One motor driver of a small robot hangs outside its frame, close to its wheel. It needs a support, five a year. Datum: a point on the outer face of a horizontal 20 mm square tube, at half height.

- Driver: 50 × 22 × 8 mm, 20 g, with a plug at each end. Its middle is 20 mm outward, 28 mm rearward and 34 mm below the datum.
- It stands at a slant so that both leads run freely. From its lower to its upper end it goes 17 mm inward, 30 mm forward and 36 mm up. Its broad face looks outward.
- Two 2.5 mm wide straps go round driver and support, 16 mm either side of the driver's middle. They also hold a 3.5 mm lead behind the support.
- The tube's wall is 1.5 mm and can be reached only from outside.
- A tug of 10 N on the lower plug must do no harm.

The driver's seat is skewed to the tube in two directions. Bent from sheet, that would take compound bends and a jig. Sintered PA12 makes it in one piece with no tooling.

The driver lies on a 4 mm thick bed. Side walls 1.9 mm thick stand half-way up its case, but only over the middle 26 mm, so both straps pass beyond their ends. The driver would slide down the slope, so a ledge 1 mm high stops its lower end and leaves the plug free.

From the upper end a neck 12 mm wide runs on to a 3 mm foot that lies flat on the tube. Two blind rivets, 12 and 24 mm forward of the datum, fix it from outside. The foot has two 3.3 mm through holes at those places, at the tube's half height, for 3.2 mm rivets.

A 10 N tug at the lower end acts about 71 mm from the foot. Over the neck's 32 mm³ that is 22 MPa, about half of what the nylon bears. The foot is weaker: an outward tug on the lower plug bends it at the first rivet's hole over 58 mm, and twists it over 56 mm. Of a foot 15 mm high the hole would leave 11.7 × 3 mm, or 17.6 mm³, with 33 MPa from bending and 19 MPa of shear. Together they count as about 47 MPa, all that the nylon bears. So forward of the datum the foot is 20 mm high, the full height of the tube. The hole then leaves 16.7 × 3 mm, or 25 mm³, with 23 MPa from bending and 13 MPa of shear. Together they count as about 32 MPa, two thirds of what the nylon bears.

The part in CadQuery (millimetres):

```python
"""Driver arm. About the outer face of the side tube."""

import cadquery as cq

TUBE = 20
HALF = TUBE / 2
PLATE = 3
RIVET_HOLE = 3.3  # for 3.2 mm blind rivets
DRIVER_L = 50
DRIVER_W = 22
DRIVER_T = 8
BACKING_T = 4
CRADLE_L = 26
CRADLE_WALL = 2
ARM_DRIVER = (
    cq.Location((0, 0, 0), (1, 0, 0), 40)
    * cq.Location((-20, 0, -44))
    * cq.Location((0, 0, 0), (0, 1, 0), -70)
)


def driver_backing(neck):
    """The cradle of a driver, with side walls between the straps and a ledge under its lower end, and a narrower neck that runs on to that x."""
    half_l, half_w, back = DRIVER_L / 2 + CRADLE_WALL, DRIVER_W / 2, -DRIVER_T / 2 - BACKING_T
    side = [(-half_l, half_w), (half_l - 5, half_w), (half_l + 1, 6), (neck, 6)]
    plane = cq.Workplane("XY", origin=(0, 0, back))
    backing = (
        plane.polyline(side + [(x, -y) for x, y in reversed(side)])
        .close()
        .extrude(BACKING_T)
        .edges("|Z")
        .fillet(2)
    )
    walls = plane.rect(CRADLE_L, DRIVER_W + 2 * CRADLE_WALL).extrude(BACKING_T + DRIVER_T / 2)
    ledge = plane.center(-DRIVER_L / 2, 0).rect(2 * CRADLE_WALL, half_w).extrude(BACKING_T + 1)
    bed = plane.workplane(offset=BACKING_T).rect(DRIVER_L, DRIVER_W + 0.2).extrude(DRIVER_T)
    return backing.union(walls).union(ledge).cut(bed)


cradle = cq.Workplane(obj=driver_backing(46).val().moved(ARM_DRIVER))
tube = cq.Workplane("XY").box(TUBE, 2 * TUBE, 2 * TUBE, centered=(False, True, True))

# the foot, as high as the tube at its rivets
inner = cq.Workplane("YZ", origin=(-PLATE, 0, 0))
foot = (
    inner.polyline([(-30, -HALF), (-2, -HALF), (8, -18), (20, -18), (20, HALF), (-30, HALF)])
    .close()
    .extrude(PLATE)
    .edges("|X")
    .fillet(2)
)
rivets = inner.pushPoints([(-24, 0), (-12, 0)]).circle(RIVET_HOLE / 2).extrude(PLATE)

result = cradle.cut(tube).union(foot).cut(rivets)
```
